This piece forms the middle 14 mm of a waterproof servo's case and carries 2 W of motor heat steadily, 3.5 W for a quarter of an hour, to the outside air. From the centre of its lower joint face, with y along the case, it takes a 16 mm motor upright at y -9.65, four 2 mm case screws at x ±7.2 and y ±17.4, a gear deck of 16.1 × 36.5 mm resting at height 12.1, with a position sensor 15.4 mm wide hanging 5.6 mm below it at y 9.9, and a 1 mm board, 16 mm wide, whose upper face stops at 1.9. The deck locates the motor; the covers above and below are 20 × 40.4 mm outside with 1.6 mm corners, their gaskets need an inner support of 17.3 × 37.7 mm, and each leaves 1.5 mm of height inside its rim; 20,000 are needed a year.

Heat decides the material: aluminium 6063, extruded, sawn, milled and anodised. Motor seat, board bay and screw channels all open into one another, so the extrusion die needs only one mandrel.

The seat is 16.1 mm, leaving 0.05 mm round the motor for heat-conducting silicone without fighting the deck for its position. The wall beside the motor is 1.95 mm, or 1.65 mm under the six shallow grooves that wrap each end.

A spigot 1.4 mm high stands on each joint face and supports the gasket from inside. The deck's pocket is milled to 16.3 × 36.7 mm through the upper one, down to height 12.1, which leaves a spigot wall of 0.5 mm, or 0.325 mm where the screw channels run behind it. A matching pocket from below takes the board. The upper pocket and motor seat are cut in one holding, so that they line up. Leads of 0.15 mm on the spigots let the gaskets slide on.

The model, in FreeCAD:

```python
"""Middle case. Heights count from the servo's base, 11.2 below the lower joint face."""

import math
import FreeCAD as App
import Part
from FreeCAD import Vector

WIDTH, LENGTH, CORNER = 20, 40.4, 1.6
BAND_BOTTOM = 11.2
BAND_TOP = 25.2
WALL = 1.25
FIT = 0.1
SCREW_INSET = 2.8
SCREW_X, SCREW_Y = WIDTH / 2 - SCREW_INSET, LENGTH / 2 - SCREW_INSET
SCREW_D = 2
SPIGOT_INSET, SPIGOT_H, SPIGOT_WALL, SPIGOT_LEAD_IN = WALL + FIT, 1.4, 0.5, 0.15
OUTPUT_Y, LAST_CENTRES, OTHER_CENTRES = 9.9, 10.85, 8.7
CENTRE_Y = OUTPUT_Y - LAST_CENTRES
MOTOR_Y = CENTRE_Y - OTHER_CENTRES
BAND_WALL, BAY_R = 2.1, 1
GROOVES, GROOVE_PITCH, GROOVE_W, GROOVE_DEPTH = 6, 2, 1, 0.3
PANEL_HALF, PANEL_STEP, GROOVE_CUTTER = 6.4, 0.6, 10  # the plain panel widens upward
POCKET_INSET, POCKET_CORNER = SPIGOT_INSET + SPIGOT_WALL, 2  # milled for the deck and for the board
SEAT_D, SEAT_RING, SEAT_GAP = 16.1, 9.5, 9.2  # heat-conducting silicone beds the motor in it; the deck locates the motor
SCREW_WAY, LUG_R, LUG_MOUTH, PROFILE_R = 2.25, 2.5, 1.4, 0.4  # screw channels
DECK_UNDER = 23.3
BOARD_Z = 12.1
BOARD_T = 1
SCREW_PLACES = [(sx * SCREW_X, sy * SCREW_Y) for sx in (-1, 1) for sy in (-1, 1)]

foot, head = BAND_BOTTOM - SPIGOT_H, BAND_TOP + SPIGOT_H


def upright_edges(shape):
    return [e for e in shape.Edges if abs(e.tangentAt(e.FirstParameter).z) > 0.99]


def rounded_box(width, length, corner, bottom, top, y=0.0):
    """A box centred on (0, y), with its upright edges rounded."""
    box = Part.makeBox(width, length, top - bottom, Vector(-width / 2, y - length / 2, bottom))
    return box.makeFillet(corner, upright_edges(box))


def joint_block(inset, bottom, top):
    """So far inside the case's outline, with its corners about the case screws."""
    return rounded_box(WIDTH - 2 * inset, LENGTH - 2 * inset, SCREW_INSET - inset, bottom, top)


def pocket(bottom, top):
    return rounded_box(WIDTH - 2 * POCKET_INSET, LENGTH - 2 * POCKET_INSET, POCKET_CORNER, bottom, top)


def column(radius, x, y):
    """A full-height cylinder, with its seam toward +y."""
    cylinder = Part.makeCylinder(radius, head - foot)
    cylinder.Placement = App.Placement(Vector(x, y, foot), App.Rotation(Vector(0, 0, 1), 90))
    return cylinder


def band_opening():
    """The opening of the extruded section: motor seat, electronics bay and screw channels."""
    height = head - foot
    gap = Part.makeBox(SEAT_GAP, LENGTH, height, Vector(-SEAT_GAP / 2, MOTOR_Y - LENGTH / 2, foot))
    ring = column(SEAT_RING, 0, MOTOR_Y).cut(gap)

    bay_length = LENGTH / 2 - BAND_WALL - MOTOR_Y
    bay = rounded_box(WIDTH - 2 * BAND_WALL, bay_length, BAY_R, foot, head, MOTOR_Y + bay_length / 2)
    bay = bay.cut(ring)
    for x in (-SCREW_X, SCREW_X):
        bay = bay.cut(column(LUG_R, x, SCREW_Y))

    openings = [column(SEAT_D / 2, 0, MOTOR_Y)]
    for x, y in SCREW_PLACES:  # each channel opens toward the nearer axis
        angle = math.degrees(math.atan2((OUTPUT_Y if y > 0 else MOTOR_Y) - y, -x))
        mouth = Part.makeBox(2 * LUG_R, LUG_MOUTH, height, Vector(0, -LUG_MOUTH / 2, 0))
        channel = Part.makeCylinder(SCREW_WAY / 2, height).fuse(mouth)
        channel.Placement = App.Placement(Vector(x, y, foot), App.Rotation(Vector(0, 0, 1), angle))
        openings.append(channel)
    bay = bay.fuse(openings).removeSplitter()

    def off_screws(edge):
        c = edge.CenterOfMass
        return min(math.hypot(c.x - x, c.y - y) for x, y in SCREW_PLACES) > SCREW_D

    return bay.makeFillet(PROFILE_R, [e for e in upright_edges(bay) if off_screws(e)])


def groove_rows():
    """Each groove's height, and the y at which the slotting cutter leaves the side face."""
    first = (BAND_BOTTOM + BAND_TOP - (GROOVES - 1) * GROOVE_PITCH) / 2
    return [(first + k * GROOVE_PITCH, PANEL_HALF + k * PANEL_STEP) for k in range(GROOVES)]


GROOVE_RUN_OUT = math.sqrt(GROOVE_DEPTH * (GROOVE_CUTTER - GROOVE_DEPTH))


def groove(z, panel):
    """The groove around the +y end, running out at both side faces."""
    bottom = z - GROOVE_W / 2
    x_in, y_in = WIDTH / 2 - GROOVE_DEPTH, LENGTH / 2 - GROOVE_DEPTH
    x_out, y_out = WIDTH / 2 + 1, LENGTH / 2 + 1
    r = CORNER - GROOVE_DEPTH
    xc, yc = x_in - r, y_in - r
    d = r * math.sqrt(0.5)
    y_cutter = panel + GROOVE_RUN_OUT
    cutter_r = GROOVE_CUTTER / 2
    y_exit = y_cutter - math.sqrt(cutter_r ** 2 - (x_in + cutter_r - x_out) ** 2)

    def p(x, y):
        return Vector(x, y, bottom)

    edges = [
        Part.LineSegment(p(x_in, y_cutter), p(x_in, yc)).toShape(),
        Part.Arc(p(x_in, yc), p(xc + d, yc + d), p(xc, y_in)).toShape(),
        Part.LineSegment(p(xc, y_in), p(-xc, y_in)).toShape(),
        Part.Arc(p(-xc, y_in), p(-xc - d, yc + d), p(-x_in, yc)).toShape(),
        Part.LineSegment(p(-x_in, yc), p(-x_in, y_cutter)).toShape(),
        Part.Arc(p(-x_in, y_cutter), p(-WIDTH / 2, panel), p(-x_out, y_exit)).toShape(),
        Part.LineSegment(p(-x_out, y_exit), p(-x_out, y_out)).toShape(),
        Part.LineSegment(p(-x_out, y_out), p(x_out, y_out)).toShape(),
        Part.LineSegment(p(x_out, y_out), p(x_out, y_exit)).toShape(),
        Part.Arc(p(x_out, y_exit), p(WIDTH / 2, panel), p(x_in, y_cutter)).toShape(),
    ]
    return Part.Face(Part.Wire(edges)).extrude(Vector(0, 0, GROOVE_W))


band = joint_block(SPIGOT_INSET, foot, head)  # spigots
end_edges = [e for e in band.Edges if min(abs(e.CenterOfMass.z - foot), abs(e.CenterOfMass.z - head)) < 1e-4]
band = band.makeChamfer(SPIGOT_LEAD_IN, end_edges)
band = band.fuse(rounded_box(WIDTH, LENGTH, CORNER, BAND_BOTTOM, BAND_TOP)).removeSplitter()
band = band.cut(band_opening())
band = band.cut(pocket(DECK_UNDER, head))
band = band.cut(pocket(foot, BOARD_Z + BOARD_T))
for z, panel in groove_rows():
    end_groove = groove(z, panel)
    band = band.cut(end_groove)
    band = band.cut(end_groove.rotated(Vector(0, 0, 0), Vector(0, 0, 1), 180))

result = band.removeSplitter()
Part.show(result)
```
